This torch-sensor housing guides a sprung joint, carries current and shelters a switch. Heights run from its foot.
- Foot: 40 mm brass face, four M4 on a 32 mm circle from 45°, two 3 mm pins at radius 16.5, 0° and 165°.
- A 25.94 mm bronze guide slides between heights 6 and 36.3. No current may enter it.
- A hardened ring, 24.05 mm with a 25.8 mm collar, presses in from the foot; collar against a stop at 45.5, thrust 350 N.
- Two 5 × 8 mm pins at height 39.3, 0° and 180°, reach to radius 10.5 and hold 15 N m of twist.
- At -90°: a 12.8 × 6.5 × 5.8 mm switch on a 21.4 × 19 × 2.5 mm plate. A 5 mm dog on the guide, height 13.5, moves 3.5 mm footward. Wires leave toward 0°.
- At 180°: an M8 cable lug, height 11, 350 A.
- A 37 mm cuff grips above 35.5.
- 1,000 a year.

Current, a precise bore and a switch box meet in one part, and 1,000 a year does not pay for a die. I mill it from 6061-T6. The bores are hard anodised to keep current out of guide and ring; foot and terminal face are masked and stay bare.

The bore is 26 mm. The M4 holes leave 1 mm of wall beside it, so it cannot grow. It steps to 24 mm at height 45.5, where the ring's collar bears.

The box is 26 mm wide and 35 high. Its cavity narrows at the ends, which leaves corners for four M3 cover screws. A slot in its floor lets the dog travel, and a notch in one side takes the lead.

The terminal block gives the M8 thread 13 mm of metal. The twist pins sit in 5.5 mm of wall. If one takes all 15 N m it carries 1.3 kN, and the edge of its hole sees about 250 MPa. That is close to yield and needs a test.

The part in FreeCAD (millimetres):

```python
"""Body."""

import math
import FreeCAD as App
import Part
from FreeCAD import Vector

FLANGE_H = 45
FOOT_D = 40  # the body's foot and the brass face under it
BODY_BOLT_CIRCLE = 32
CLOCK_D = 3
CLOCK_PRESS = 0.02
CLOCK_ANGLES = (0, 165)
FOOT_PIN_R = 16.5
FOOT_PIN_SEAT = 5
BODY_D, BODY_H, FOOT_H, BODY_EDGE = 37, 52, 5.5, 0.8
BOX_W, BOX_H, BOX_FACE = 26, 35, 27
BLOCK_W, BLOCK_FACE, BLOCK_H, BLOCK_KNEE, BLOCK_TOP_W = 20, 26, 23, 11.5, 10
BLOCK_ROOT = 19.6  # the block's flanks slope only outside this
BODY_BLEND = 6.5  # where box and block meet the round
TERMINAL_Z = 11
BORE_D, BORE_END, RING_D, RING_LEAD = 26, 45.5, 24, 0.4
CAVITY_FLOOR, CAVITY_W, CAVITY_NARROW, CAVITY_LONG, CAVITY_R = 16.5, 22, 13, 30, 2.2  # switch cavity
NOTCH_W = 6.5
NOTCH_FLOOR = 19.5
GROMMET_Z = 12.3
COVER_SCREWS = (19, 29)
BODY_BOLT_DEPTH, COVER_SCREW_DEPTH, PLATE_SCREW_DEPTH = 7.5, 6, 4.2  # full thread
BORE_LEAD = 0.5
BODY_INSIDE = [
    (BORE_D + 2 * BORE_LEAD, 0),
    (BORE_D, BORE_LEAD),
    (BORE_D, BORE_END),
    (RING_D + 2 * RING_LEAD, BORE_END),
    (RING_D, BORE_END + RING_LEAD),
    (RING_D, BODY_H),
]
PUSH = 3.5
RING_COLLAR_T = 2
SEAT_Z = FLANGE_H + BORE_END - RING_COLLAR_T
BULGE_FRONT = 3
PIVOT_Z = SEAT_Z - BULGE_FRONT
PIN_D = 5
PIN_PRESS = 0.02
PIN_BACK = 1.2
PIN_Z = PIVOT_Z - PIN_BACK
DOG_Z = 13.5
DOG_SLOT_W = 5.4
DOG_SLOT_L, DOG_SLOT_Z = DOG_SLOT_W + PUSH + 1, DOG_Z - PUSH / 2
PLATE_SCREWS = [(-8, -5), (8, 5)]
BOX_WALL = (BOX_W - CAVITY_W) / 2


def polar(radius, angle):
    return radius * math.cos(math.radians(angle)), radius * math.sin(math.radians(angle))


BOLT_ANGLES = (45, 135, 225, 315)
BODY_BOLTS = [polar(BODY_BOLT_CIRCLE / 2, angle) for angle in BOLT_ANGLES]
COVER_HOLES = [(x * COVER_SCREWS[0] / 2, y * COVER_SCREWS[1] / 2) for x, y in ((-1, -1), (1, -1), (1, 1), (-1, 1))]
FOOT_PINS = [polar(FOOT_PIN_R, angle) for angle in CLOCK_ANGLES]
BLOCK_FLANK = [(BLOCK_W / 2, BLOCK_KNEE), (BLOCK_TOP_W / 2, BLOCK_H)]


def arc(x, y, radius, start, end):
    """An arc round (x, y) from one angle to another."""
    points = [Vector(x, y, 0) + Vector(*polar(radius, angle), 0) for angle in (start, (start + end) / 2, end)]
    return Part.Arc(*points).toShape()


def lines(*points):
    return Part.makePolygon([Vector(x, y, 0) for x, y in points]).Edges


def body_outline(diameter, block=True, blend=BODY_BLEND, grow=0):
    """The body as seen along the axis: a round with the switch box and, low down, the terminal block.

    grow moves the whole outline outward.
    """
    radius = diameter / 2 + grow
    box_x, box_y = BOX_W / 2 + grow, -BOX_FACE - grow
    block_x, block_y = -BLOCK_FACE - grow, BLOCK_W / 2 + grow
    blend = blend - grow
    reach = radius + blend

    # where the box meets the round
    side_x = box_x + blend
    side_y = -math.sqrt(reach**2 - side_x**2)
    side_angle = math.degrees(math.atan2(-side_y, side_x))
    edges = lines((-box_x, box_y), (box_x, box_y), (box_x, side_y))
    edges.append(arc(side_x, side_y, blend, 180, 180 - side_angle))

    if block:
        # where the block meets the round
        top_y = block_y + blend
        top_x = -math.sqrt(reach**2 - top_y**2)
        top_angle = math.degrees(math.atan2(top_y, top_x))
        edges.append(arc(0, 0, radius, -side_angle, top_angle))
        edges.append(arc(top_x, top_y, blend, top_angle + 180, 270))
        edges += lines((top_x, block_y), (block_x, block_y), (block_x, -block_y), (-side_x, -block_y))
        edges.append(arc(-side_x, -block_y - blend, blend, 90, 0))  # the nook between box and block
        edges += lines((-box_x, -block_y - blend), (-box_x, box_y))
    else:
        edges.append(arc(0, 0, radius, -side_angle, 180 + side_angle))
        edges.append(arc(-side_x, side_y, blend, side_angle, 0))
        edges += lines((-box_x, side_y), (-box_x, box_y))
    return Part.Wire(edges)


def prism(outline, height):
    return Part.Face(outline).extrude(Vector(0, 0, height))


def cavity_bar(width, height):
    """A bar of the switch cavity, with its long edges rounded."""
    bar = Part.makeBox(width, BOX_FACE - CAVITY_FLOOR, height, Vector(-width / 2, -BOX_FACE, (BOX_H - height) / 2))
    corners = [e for e in bar.Edges if e.BoundBox.YLength > 1]
    return bar.makeFillet(CAVITY_R, corners)


def box_hole(diameter, depth, x, y, z):
    """A hole into the box from its face side."""
    return Part.makeCylinder(diameter / 2, depth, Vector(x, y, z), Vector(0, 1, 0))


slope = (FOOT_D - BODY_D) / 2
lap = 0.5  # the slope runs on past the foot's wall and into the body
foot_top_z = FOOT_H + slope + lap
foot = prism(body_outline(BODY_D, grow=slope + lap), foot_top_z)
foot = foot.makeChamfer(slope + 2 * lap, [e for e in foot.Edges if e.CenterOfMass.z > foot_top_z - 0.01])
foot = foot.common(prism(body_outline(FOOT_D), BLOCK_H))  # the foot's sloping top

barrel = Part.makeCylinder(BODY_D / 2, BODY_H).rotated(Vector(0, 0, 0), Vector(0, 0, 1), -90)
barrel = barrel.makeChamfer(BODY_EDGE, [e for e in barrel.Edges if e.CenterOfMass.z > BODY_H - 0.01])

body = foot.fuse(prism(body_outline(BODY_D), BLOCK_H)).removeSplitter()
body = body.fuse(prism(body_outline(BODY_D, block=False), BOX_H)).removeSplitter()
body = body.fuse(barrel).removeSplitter()

flank_points = [BLOCK_FLANK[0], (BLOCK_W, BLOCK_H), BLOCK_FLANK[1], BLOCK_FLANK[0]]
flank = Part.Face(Part.makePolygon([Vector(-BLOCK_ROOT, y, z) for y, z in flank_points]))
flank = flank.extrude(Vector(-BLOCK_FACE, 0, 0))
body = body.cut(flank).cut(flank.mirror(Vector(0, 0, 0), Vector(0, 1, 0)))

section = [Vector(d / 2, 0, z) for d, z in BODY_INSIDE + [(0, BODY_H), (0, 0), BODY_INSIDE[0]]]
inside = Part.Face(Part.makePolygon(section)).revolve(Vector(0, 0, 0), Vector(0, 0, 1), 360)
body = body.cut(inside)

for x, y in BODY_BOLTS:
    body = body.cut(Part.makeCylinder(4 / 2, BODY_BOLT_DEPTH, Vector(x, y, 0)))  # M4
for x, y in FOOT_PINS:
    body = body.cut(Part.makeCylinder((CLOCK_D - CLOCK_PRESS) / 2, FOOT_PIN_SEAT, Vector(x, y, 0)))
body = body.cut(Part.makeCylinder(8 / 2, BLOCK_FACE, Vector(-BLOCK_FACE, 0, TERMINAL_Z), Vector(1, 0, 0)))  # M8
body = body.cut(
    Part.makeCylinder((PIN_D - PIN_PRESS) / 2, FOOT_D, Vector(-FOOT_D / 2, 0, PIN_Z - FLANGE_H), Vector(1, 0, 0))
)

# The switch cavity; it leaves the corners of the box for the cover's screws.
cavity = cavity_bar(CAVITY_W, CAVITY_W).fuse(cavity_bar(CAVITY_NARROW, CAVITY_LONG)).removeSplitter()
body = body.cut(cavity)

slot_run = DOG_SLOT_L - DOG_SLOT_W
slot = Part.makeBox(
    DOG_SLOT_W, CAVITY_FLOOR, slot_run, Vector(-DOG_SLOT_W / 2, -CAVITY_FLOOR, DOG_SLOT_Z - slot_run / 2)
)
slot_ends = [box_hole(DOG_SLOT_W, CAVITY_FLOOR, 0, -CAVITY_FLOOR, DOG_SLOT_Z + s * slot_run / 2) for s in (-1, 1)]
body = body.cut(slot.multiFuse(slot_ends).removeSplitter())

notch = Part.makeBox(
    4 * BOX_WALL,
    BOX_FACE - NOTCH_FLOOR,
    NOTCH_W,
    Vector(BOX_W / 2 - 2 * BOX_WALL, -BOX_FACE, GROMMET_Z - NOTCH_W / 2),
)
body = body.cut(notch)

for x, z in COVER_HOLES:
    body = body.cut(box_hole(3, COVER_SCREW_DEPTH, x, -BOX_FACE, BOX_H / 2 + z))  # M3
for x, z in PLATE_SCREWS:
    body = body.cut(box_hole(2.5, PLATE_SCREW_DEPTH, x, -CAVITY_FLOOR, BOX_H / 2 + z))  # M2.5

result = body.removeSplitter()
Part.show(result)
```
